Behind the gel plates of an upright electrophoresis column stands a tall, narrow pocket of buffer. This part is the pocket's rear wall and the column's backbone. In mm: X from the centreline, Z up from the column's foot.

- Front: a rim, 220 x 505, frames the pocket, X ±85 from Z 67 up.
- Rear: a trough, 220 wide, Z 465–505, its floor at Z 473. Buffer flows freely between trough and pocket, and stands at Z 487.
- Drain cock: G1/8 thread 8 long, bore 4, at the rear, X -72. It must empty the pocket.
- Two feet: spigots 7.85 across, 10 long, at X ±55, Z 28.
- Side clamps: square-ended, inner faces at X ±110, standing on this part at Z 74 while loose. Tight, each presses 1,000 N through the edge.
- The base's rim, outside X ±111, reaches Z 58.
- TBE buffer, 55 °C, 3 kV.
- 200 a year.

The buffer's head at the pocket's floor is 487 - 67 = 420 mm, or 4.1 kPa, across a 170 mm span. At 12 mm thick the panel sees 0.0041 x 170² / 8 / (12² / 6) = 0.6 MPa and bows about 0.1 mm. That thickness also takes the whole of the cock's 8 mm thread and the 10 mm spigots.

Cast acrylic insulates at 3 kV and can be solvent-cemented to rim, trough and feet. Flat panels of this size, at 200 a year, are milled from sheet.

An opening 170 mm wide is cut from the top down to Z 473, level with the trough's floor, so the two volumes act as one. The drain is centred at Z 69: the bottom of its 4 mm bore is then level with the pocket's floor.

Lugs 6 mm wide at Z 64 to 74 carry the loose clamps and clear the base's rim by 6 mm. A round relief above each lug lets the clamp's square end sit flat. The feet's holes are 8 mm, with 0.15 mm of play for cement.

The model, in CadQuery:

```python
"""Chamber back, lying on its rear face: x from the centreline, y up from the column's foot, z towards the front.

Names ending in _Z are heights above the bench, which is FOOT_Z = 32 mm below the column's foot.
"""

import cadquery as cq

GEL_W = 170
COLUMN_W = 220
COLUMN_H = 505
WALL_T = 15
FLOOR_Z = 12
BED_Z = FLOOR_Z + WALL_T
REST_H = 5
RELIEF_R = 3.5
BACK_T = 12
TROUGH_H = 40
TROUGH_WALL = 8
BASIN_R = 8
LUG_W, LUG_H, LUG_LEAD = 6, 10, 2  # the side clamps stand on these
FOOT_X = 55
FOOT_UP = 28
SPIGOT_D = 8
DRAIN_X, DRAIN_Z = -72, 101
G_THREAD = 9.728
FOOT_Z = BED_Z + REST_H
TOP_Z = FOOT_Z + COLUMN_H
TROUGH_Z = TOP_Z - TROUGH_H
SILL_Z = TROUGH_Z + TROUGH_WALL
CLAMP_Z = 106

lug_top = CLAMP_Z - FOOT_Z
lug_bottom = lug_top - LUG_H
sill = SILL_Z - FOOT_Z
side = COLUMN_W / 2
lug_side = side + LUG_W

back = (
    cq.Workplane("XY")
    .lineTo(side, 0)
    .lineTo(side, lug_bottom - RELIEF_R)
    .tangentArcPoint((side + RELIEF_R, lug_bottom), relative=False)
    .lineTo(lug_side, lug_bottom)
    .lineTo(lug_side, lug_top - LUG_LEAD)
    .lineTo(lug_side - LUG_LEAD, lug_top)
    .lineTo(side, lug_top)
    .threePointArc((side - RELIEF_R, lug_top + RELIEF_R), (side, lug_top + 2 * RELIEF_R))
    .lineTo(side, COLUMN_H)
    .lineTo(GEL_W / 2, COLUMN_H)
    .lineTo(GEL_W / 2, sill + BASIN_R)
    .tangentArcPoint((GEL_W / 2 - BASIN_R, sill), relative=False)
    .lineTo(0, sill)
    .close()
    .extrude(BACK_T)
    .mirror("YZ", union=True)
)

back = (
    back.faces(">Z")
    .workplane(origin=(0, 0, BACK_T))
    .pushPoints([(DRAIN_X, DRAIN_Z - FOOT_Z)])
    .hole(G_THREAD)
    .faces(">Z")
    .workplane(origin=(0, 0, BACK_T))
    .pushPoints([(-FOOT_X, FOOT_UP), (FOOT_X, FOOT_UP)])
    .hole(SPIGOT_D)
)

result = back
```
